Both ends of a prosthetic finger's knuckle pin need a cover. It shuts in the pin and, on one side, the return spring, and a fitter must be able to remove it to change them.

Datum: the pin's axis, at the middle of the finger. The cover lies on a face 8.3 mm out, in a round seat of 15.9 mm. The spring ends at 8.1 mm. The 3 mm pin ends at 7 mm, in a hole that runs on to the face. Two slots lead inward from the face, opposite each other at 35° to the finger's length, 2.4 mm wide, from radius 4.0 to 5.7. Inside 4.7 mm they widen toward the axis, to radius 3.4. At 3.5 mm a channel with moving parts begins and must stay free. At the finger's root end a notch in the face, 3 mm wide and 0.8 deep, runs under the cover's edge and lets a blade in.

The next finger passes close by: stand out no more than 1.5 mm. Knocks and rain. We use 3,200 a year.

Since it has to come off, the cover snaps in, with no screw to lose. Sintered PA12 gives a springy hook and a smooth lid in one piece.

The lid is 15.6 mm across, with 0.15 mm a side in its seat, and 1 mm thick with a rounded edge, so that it doesn't catch on the next finger. A pip, 2.7 mm across and 1 long, centres it in the pin's hole and stops 0.3 mm short of the pin.

Two hooks, 0.8 mm thick and 2 wide, stand at 35° to match the slots. Their barbs face the axis and pass the ledges by 0.2 mm, so they spring in even when a sintered face is a little proud. To enter they bend by 0.4 mm over 3.9 mm: 1.5 × 0.8 × 0.4 / 3.9² = 3% strain. The ramp behind each barb lets a blade lift the lid. The hooks end at 3.6 mm, outside the channel.

CAD program (FreeCAD, mm):

```python
"""Finger disc. It snaps on, so that spring and pin can be changed.

Origin on the pin's axis, on the face 8.3 from the middle of the finger; +z points out of the finger.
"""

import FreeCAD as App
import Part
from FreeCAD import Vector

KNUCKLE_PIN = (3, 14)
LEAD_IN = 0.3
DISC_D, DISC_T, DISC_SPIGOT_X = 15.6, 1, 8.3
DISC_HOOK_R, DISC_HOOK_W, DISC_HOOK_ANGLE, DISC_CATCH_X = 4.1, 2, 35, 4.7  # two hooks hold each disc
DISC_PIP = 1
HOOK_T = 0.8
HOOK_BARB = 0.5
HOOK_RAMP = 0.15
HOOK_NOSE = 0.75
HOOK_ROOM = 0.2  # the barbs pass their ledges by this, and so always spring in
SLIP = 0.3  # in all, where it locates

catch = DISC_CATCH_X - HOOK_ROOM - DISC_SPIGOT_X
end = catch - HOOK_RAMP - HOOK_NOSE

disc = Part.makeCylinder(DISC_D / 2, DISC_T)
disc = disc.makeFillet(0.7, [e for e in disc.Edges if abs(e.CenterOfMass.z - DISC_T) < 1e-6])

pin = Part.makeCylinder((KNUCKLE_PIN[0] - SLIP) / 2, DISC_PIP, Vector(0, 0, -DISC_PIP))
pin = pin.makeChamfer(LEAD_IN, [e for e in pin.Edges if abs(e.CenterOfMass.z + DISC_PIP) < 1e-6])

profile = [(DISC_HOOK_R + HOOK_T, 0), (DISC_HOOK_R, 0), (DISC_HOOK_R, catch), (DISC_HOOK_R - HOOK_BARB, catch - HOOK_RAMP),
           (DISC_HOOK_R, end), (DISC_HOOK_R + HOOK_T, end)]
points = [Vector(x, -DISC_HOOK_W / 2, z) for x, z in profile]
hook = Part.Face(Part.makePolygon(points + points[:1])).extrude(Vector(0, DISC_HOOK_W, 0))
hooks = [hook.rotated(Vector(0, 0, 0), Vector(0, 0, 1), DISC_HOOK_ANGLE + turn) for turn in (0, 180)]

result = disc.multiFuse([pin] + hooks).removeSplitter()
Part.show(result)
```
